This part closes the drive end of a servo motor and carries it on the machine by an FF165 flange: spigot 130 j6, 3.5 mm high, and four M10 bolts on a 165 mm circle, on the diagonals. Measured rearward from the flange face, it seats a 62 x 7 mm shaft seal from 1 mm and a 72 x 17 mm bearing from 17 mm, takes a retainer with four M6 threads on an 84 mm circle at 32.5 mm, whose screws each have a bonded seal, 11 mm across and 1 mm thick, under the head against coolant, clears insulated coil ends (radius 48 to 66 mm) from 43.5 mm, and enters a 155 mm square housing's 146 mm bore, 6.3 mm deep, at 61 mm. Four M6 x 120 screws on the flange bolts' axes must reach 11 mm into threads that start at 161 mm; the bearing brings 1,430 N and the housing 26 N m at 110 °C, amid coolant, and 5,000 are needed a year.

Flange bolts and tie screws share four axes, and that shapes the corners. Each corner has an open pocket 40 mm long behind a 12 mm flange. The 11 mm flange hole lets the tie screw's 10 mm head through to a seat at 52 mm, and 52 + 120 puts its tip 11 mm into the thread.

A356 is poured in a gravity die, because the thick flange must be sound next to a 4.5 mm web. One slide forms each pocket. The web lies behind a 10 mm recess, and eight ribs tie it to the bearing's hub.

Seal seat, bearing seat, spigot and register are turned. The register is 145.94 mm, which leaves 0.06 mm of play, and has a groove for a 1.5 mm O-ring. Three low pads inside the spigot are for chucking. The retainer's screws sit in 11.5 mm counterbores in the recess, so they can be undone from outside. An M8 thread on top takes a lifting eye.

The model, in CadQuery:

```python
"""Front shield.

Z is 0 at the flange face and points toward the drive end, so what lies rearward has a negative z. Y is up.
"""

import math
import cadquery as cq

FRAME, CORNER, EDGE_R = 155, 17, 1.5
FRONT_L = 61
SWING_R = 102  # a circle that clears the corners
FRONT_STOCK = 1.2
SEAM = 0.6  # bevel on the shields where they meet their neighbours
DIAGONALS = (45, 135, 225, 315)
TAP_DRILL = {2.5: 2.05, 4: 3.3, 5: 4.2, 6: 5, 8: 6.8, 12: 10.2, 20: 19, 36: 34.5}
PITCH = {2.5: 0.45, 4: 0.7, 5: 0.8, 6: 1, 8: 1.25, 12: 1.75, 20: 1, 36: 1.5}
CLEARANCE = {2.5: 2.9, 4: 4.5, 5: 5.5, 6: 6.6}
TAP_LEAD = 2  # pitches at a tap's tip that cut no full thread
FLANGE_T, BOLT_R, BOLT_D, BOLT_CHAMFER = 12, 82.5, 11, 0.6
SPIGOT_D, SPIGOT_H = 130, 3.5
RECESS_R, RECESS_DEPTH = 60.5, 10
PAD_ANGLES, PAD_SPAN, PAD_H = (90, 210, 330), 30, 0.8  # chucking pads inside the spigot
POCKET_END, POCKET_FLOOR, POCKET_SLOPE, SCALLOP_W, SCALLOP_DIP = 52, 73.5, 3, 11, 3
POCKET_R, WASHER_BLEND = 3, 1.5  # the blend behind the flange ends outside a washer ISO 7089 M10, 20 across
SEAL_HUB_R, SEAL_STEP_R, SEAL_STEP_Z, SEAL_RIM_R = 37.5, 34.5, -5.5, 33
EYE_M, EYE_DEPTH, EYE_MOUTH = 8, 13.5, 9  # full thread for eye bolts DIN 580, whose shank is 13 long
FRONT_EYE = (-18.5, -15.5)
REGISTER_D, REGISTER_L, REGISTER_BORE, REGISTER_PLAY = 146, 6, 138, 0.06
GROOVE_DEPTH = 1.15
GROOVE_W = 2.15
GROOVE_Z = 2.8
TIE_M = 6
FRONT_BEARING = (35, 72, 17)
FRONT_BEARING_Z = -17
RETAINER_R = 42
RETAINER_M = 6
RETAINER_SEAT = -13
RETAINER_BORE = 11.5
RETAINER_GAP = 0.2
RETAINER_PILOT = 1.5
SEAL_OD = 62
SEAL_W = 7
SEAL_Z = -1
RETAINER_Z = FRONT_BEARING_Z - FRONT_BEARING[2]


def slope(degrees):
    return math.tan(math.radians(degrees))


def polar(radius, degrees):
    return radius * math.cos(math.radians(degrees)), radius * math.sin(math.radians(degrees))


def pinwheel(x, y):
    return [(x, y), (-y, x), (-x, -y), (y, -x)]


BOLTS = [polar(BOLT_R, a) for a in DIAGONALS]
RETAINER_SCREWS = pinwheel(RETAINER_R, 0)


def outline():
    """The corners of the body's section: a square with four bevels."""
    half = FRAME / 2
    flat = FRAME / 2 - CORNER
    return [(half, flat), (flat, half), (-flat, half), (-half, flat),
            (-half, -flat), (-flat, -half), (flat, -half), (half, -flat)]


def on_skin(point):
    """Whether a point lies on the body's outer faces."""
    x, y = abs(point.x), abs(point.y)
    return max(x, y) > FRAME / 2 - 0.5 or x + y > FRAME - CORNER - 0.5


def octagon(z, radius=EDGE_R):
    section = cq.Sketch().face(cq.Wire.makePolygon([(x, y, 0) for x, y in outline()], close=True))
    section = section.vertices().fillet(radius).reset()
    return cq.Workplane("XY", origin=(0, 0, z)).placeSketch(section)


def half_section(profile, plane="XZ"):
    """A closed profile to revolve. A third number at a corner rounds it."""
    section = cq.Sketch().face(cq.Wire.makePolygon([(point[0], point[1], 0) for point in profile], close=True))
    for r, z, *radius in profile:
        if radius:
            section = section.vertices(cq.selectors.NearestToPointSelector((r, z, 0))).fillet(radius[0]).reset()
    return cq.Workplane(plane).placeSketch(section)


def turned(profile, angle=360):
    """A profile revolved about Z, from the XZ plane on."""
    return half_section(profile).revolve(angle, (0, 0, 0), (0, 1, 0))


def about_z(part, angle):
    return part.rotate((0, 0, 0), (0, 0, 1), angle)


def outside_of(profile, z):
    """What the lathe takes off outside a profile that starts at the free end; z lies clear beyond that end."""
    return turned([(profile[0][0], z), *profile, (FRAME, profile[-1][1]), (FRAME, z)])


def inside_of(profile, z):
    """What the lathe takes out inside a profile that starts at the free end; z lies clear beyond that end."""
    return turned([(profile[0][0], z), *profile, (0, profile[-1][1]), (0, z)])


def tap_depths(size, thread):
    """How deep the tap's tip runs and how deep the drill goes for so much full thread."""
    tip = thread + TAP_LEAD * PITCH[size]
    return tip, tip + 1.6 * PITCH[size]


def tapped(size, thread):
    """A blind tapped hole along -Z: the tap's way at the major diameter, then the tap drill with its point."""
    core, (tip, deep) = TAP_DRILL[size] / 2, tap_depths(size, thread)
    return turned([(0, 1), (size / 2, 1), (size / 2, -tip), (core, -tip), (core, -deep), (0, -deep - core * slope(20))])


def eye_hole():
    """The countersunk thread for a lifting eye."""
    return tapped(EYE_M, EYE_DEPTH).union(turned([(0, 1), (EYE_MOUTH / 2 + 1, 1), (0, -EYE_MOUTH / 2)]))


def boss(z0, z1, radius, draft=2):
    """A cast boss on the axis, rising from z0 to z1, where it has that radius."""
    return turned([(0, z0), (radius + abs(z1 - z0) * slope(draft), z0), (radius, z1), (0, z1)])


def rib(r0, r1, z0, z1, width, draft=2):
    """A cast rib along X from r0 to r1, rising from z0 to z1, where it has that width."""
    root = width / 2 + abs(z1 - z0) * slope(draft)
    profile = [(-root, z0), (root, z0), (width / 2, z1), (-width / 2, z1)]
    return half_section(profile, cq.Plane.named("YZ", (r0, 0, 0))).extrude(r1 - r0)


def register(face, way):
    """The turned spigot of a shield with its joint face, from the free end; way is the direction it points."""
    r, end = (REGISTER_D - REGISTER_PLAY) / 2, face + way * REGISTER_L
    return [(REGISTER_BORE / 2 - 2, end), (r - 0.6, end), (r, end - way), (r, face), (SWING_R, face)]


def ring_groove(face, way):
    """The O-ring's groove in a register: floor radius and both flanks."""
    middle = face + way * GROOVE_Z
    return REGISTER_D / 2 - GROOVE_DEPTH, middle - GROOVE_W / 2, middle + GROOVE_W / 2


def groove(floor, z0, z1):
    return turned([(floor, z0), (floor + 3, z0), (floor + 3, z1), (floor, z1)])


HUB_END = RETAINER_Z + RETAINER_PILOT + RETAINER_GAP
FRONT_WEB = -RECESS_DEPTH - 4.5
SEAL_FLOOR, SEAL_LIP_R = SEAL_Z - SEAL_W, 29
FLANGE_PROFILE = [(RECESS_R - 3, SPIGOT_H), (SPIGOT_D / 2 - 0.5, SPIGOT_H), (SPIGOT_D / 2, SPIGOT_H - 0.5), (SPIGOT_D / 2, 0), (SWING_R, 0)]
SEAL_PROFILE = [(SEAL_OD / 2 + 0.4, SEAL_Z), (SEAL_OD / 2, SEAL_Z - 1), (SEAL_OD / 2, SEAL_FLOOR), (SEAL_LIP_R - 2, SEAL_FLOOR)]
FRONT_HUB_PROFILE = [(RETAINER_R + 9, HUB_END), (FRONT_BEARING[1] / 2 + 0.6, HUB_END), (FRONT_BEARING[1] / 2, HUB_END + 1),
                     (FRONT_BEARING[1] / 2, FRONT_BEARING_Z), (SEAL_OD / 2 + 1, FRONT_BEARING_Z), (SEAL_LIP_R, FRONT_BEARING_Z + 3), (SEAL_LIP_R, SEAL_FLOOR + 2)]


def corner_pocket():
    """The room for a flange bolt and its key, as the slide that leaves along +X forms it. Its floor dips under the bolt's head."""
    floor = [(0, -50), (0, -SCALLOP_W, 18), (-SCALLOP_DIP, 0, 14), (0, SCALLOP_W, 18), (0, 50), (35, 50), (35, -50)]
    sides = [(60, -FLANGE_T - 0.3), (100, 0.5 - FLANGE_T), (100, 0.2 - POCKET_END), (60, 1.1 - POCKET_END)]
    tilted = cq.Location((POCKET_FLOOR, 0, -FLANGE_T), (0, 1, 0), -POCKET_SLOPE)
    pocket = half_section(floor, cq.Plane(tilted * cq.Location((0, 0, -POCKET_END)))).extrude(2 * POCKET_END)
    pocket = pocket.intersect(half_section(sides, cq.Plane.named("XZ", (0, 60, 0))).extrude(120))
    for z, radius in ((-FLANGE_T, WASHER_BLEND), (-POCKET_END, POCKET_R)):
        pocket = pocket.edges().filter(lambda e: e.Center().x < BOLT_R and abs(e.Center().z - z) < 2).fillet(radius)
    return pocket


def front_casting():
    """The front shield as it leaves the die, without sprue and risers."""
    stock = FRONT_STOCK
    face, end, top = -FRONT_L - stock, -FRONT_L - REGISTER_L - stock, SPIGOT_H + stock
    spigot, ring, room = SPIGOT_D / 2 + stock, REGISTER_D / 2 + stock, REGISTER_BORE / 2
    seat, hub_end = FRONT_BEARING[1] / 2, HUB_END - stock

    casting = octagon(stock).extrude(-FRONT_L - stock)
    casting = casting.faces("<Z").edges().chamfer(SEAM)
    casting = casting.faces("<Z").wires().toPending().extrude(-stock)
    pocket = corner_pocket()
    for angle in DIAGONALS:
        casting = casting.cut(about_z(pocket, angle))
    casting = (
        casting.edges()
        .filter(lambda e: -POCKET_END <= e.Center().z <= -FLANGE_T and on_skin(e.Center()))
        .fillet(1)
    )
    casting = casting.union(turned([(0, top), (spigot - 0.2, top), (spigot, stock, 1.6), (spigot + 3, stock), (spigot + 3, 0), (0, 0)]))
    casting = casting.union(turned([(0, face + 1), (ring + 2, face + 1), (ring + 2, face), (ring + 0.1, face, 1.6), (ring - 0.1, end), (0, end)]))

    # recess in the flange, round the seal's stepped hub
    casting = casting.cut(turned([(RECESS_R, top), (RECESS_R - 1, -RECESS_DEPTH, 1.6), (SEAL_HUB_R, -RECESS_DEPTH, 1.6), (SEAL_STEP_R, SEAL_STEP_Z, 0.5),
                                  (SEAL_RIM_R + 0.2, SEAL_STEP_Z, 0.5), (SEAL_RIM_R, SEAL_Z, 1), (0, SEAL_Z), (0, top)]))
    pad = [(RECESS_R + 1, top), (RECESS_R - PAD_H, top), (RECESS_R - PAD_H - 1, -RECESS_DEPTH - 1), (RECESS_R + 1, -RECESS_DEPTH - 1)]
    for angle in PAD_ANGLES:
        casting = casting.union(about_z(turned(pad, PAD_SPAN), angle - PAD_SPAN / 2))

    # room for the coil ends, bearing hub, screw bosses and ribs
    casting = casting.cut(turned([(room, end), (room - 1.3, FRONT_WEB, 3), (seat + 5.2, FRONT_WEB, 3), (seat + 4.4, hub_end), (0, hub_end), (0, end)]))
    for x, y in RETAINER_SCREWS:
        casting = casting.union(boss(FRONT_WEB + 1, hub_end, 6.2).translate((x, y, 0)))
    for i in range(8):
        casting = casting.union(about_z(rib(seat + 3, room + 0.5, FRONT_WEB + 1, hub_end + 5, 3), i * 45))
    for part in (boss(FRONT_WEB + 1, FRONT_EYE[1] - 7, 6.5, 3), rib(0, 7, FRONT_WEB + 1, FRONT_EYE[1] - 7, 12.6, 3)):
        casting = casting.union(about_z(part, 90).translate((FRONT_EYE[0], room - 7, 0)))
    return casting.cut(turned([(0, hub_end), (seat - stock, hub_end), (seat - stock - 0.7, FRONT_BEARING_Z - stock, 1.6), (SEAL_OD / 2, FRONT_BEARING_Z - stock), (SEAL_LIP_R - stock, FRONT_BEARING_Z + 2.2),
                               (SEAL_LIP_R - stock - 0.3, SEAL_FLOOR + stock), (SEAL_OD / 2 - stock - 0.3, SEAL_FLOOR + stock, 1.6), (SEAL_OD / 2 - stock, SEAL_Z), (0, SEAL_Z)]))


shield = (
    front_casting()
    .cut(outside_of(FLANGE_PROFILE, 10))
    .cut(inside_of(SEAL_PROFILE, 10))
    .cut(outside_of(register(-FRONT_L, -1), -FRONT_L - 10))
    .cut(groove(*ring_groove(-FRONT_L, -1)))
    .cut(inside_of(FRONT_HUB_PROFILE, -FRONT_L))
)
# the flange holes also let the tie screws in, and spot-face their seats
shield = (
    shield.copyWorkplane(cq.Workplane("XY"))
    .pushPoints(BOLTS)
    .cboreHole(CLEARANCE[TIE_M], BOLT_D, POCKET_END, FRONT_L + 1)
    .pushPoints(BOLTS)
    .cskHole(BOLT_D, BOLT_D + 2 * BOLT_CHAMFER, 90, FLANGE_T)
    .pushPoints(RETAINER_SCREWS)
    .cboreHole(CLEARANCE[RETAINER_M], RETAINER_BORE, -RETAINER_SEAT, 2 - HUB_END)
)
shield = shield.cut(eye_hole().rotate((0, 0, 0), (1, 0, 0), -90).translate((FRONT_EYE[0], FRAME / 2, FRONT_EYE[1])))

result = shield
```
